- Purpose: trips an inductive limit switch when a track carriage runs past either end of its stroke.
- Datum: the outer face of the carriage's 4 mm apron, midway between two 6.6 mm holes that lie 80 mm apart along the travel.
- Switch heads: near face 33 mm out from the apron; at most 26 mm wide along the travel; from 11 mm below the datum to 19 mm above. Sensing range 8 mm on steel.
- At each end of the stroke, that end's switch is centred 85 mm beyond the datum. It must not trip there.
- The carriage meets a buffer 25 mm later. By then the switch must be tripped, and it must stay so while the buffer gives about 23 mm.
- No load but vibration. Dust and oil mist.
- Quantity: 60 a year.

The switch senses steel, so the flag is a piece of S235 flat bar, sawn, drilled, tumbled and zinc-plated.

Its length follows from the two switch positions. At the end of the stroke it must stop short of the head, so half its length is below 85 - 13 = 72 mm. At the buffer it should reach the head's middle, so half is at least 85 - 25 = 60 mm. I take 120 mm, which leaves 12 mm free at the end of the stroke.

It stands 30 mm out from the apron and passes the head with 3 mm of air, well inside the 8 mm range. At 20 mm high it stays within the head's height.

Two M6 threads, 12 mm deep, take screws from behind the apron, so nothing stands out toward the switch.

The part in FreeCAD (millimetres):

```python
"""Switch flag. It is drawn lying on the apron's outer face, z = 0: x runs along the travel, and z points out toward the switch."""

import FreeCAD as App
import Part
from FreeCAD import Vector

PITCH = {3: 0.5, 4: 0.7, 5: 0.8, 6: 1, 8: 1.25, 10: 1.5, 12: 1.75, 16: 2, 20: 2.5}  # ISO 261


def both(v, centre=0):
    return centre - v, centre + v


FLAG = (120, 20, 30)
FLAG_HOLES = [(x, 0) for x in both(40)], 6, 12


def drilled(size, depth):
    """Diameter and full depth of the drill that makes or starts these holes."""
    return round(size - PITCH[size], 2), depth + 2 * PITCH[size]


def drill(shape, spots, size, depth):
    """Tapped holes that start at z = 0 and run toward +z."""
    core, deep = drilled(size, depth)
    for x, y in spots:
        thread = Part.makeCylinder(size / 2, depth, Vector(x, y, 0))
        bore = Part.makeCylinder(core / 2, deep - depth, Vector(x, y, depth))
        tip = Part.makeCone(core / 2, 0, 0.3 * core, Vector(x, y, deep))
        shape = shape.cut(thread.multiFuse([bore, tip]))
    return shape


flag = Part.makeBox(*FLAG, Vector(-FLAG[0] / 2, -FLAG[1] / 2, 0))
result = drill(flag, *FLAG_HOLES).removeSplitter()
Part.show(result)
```
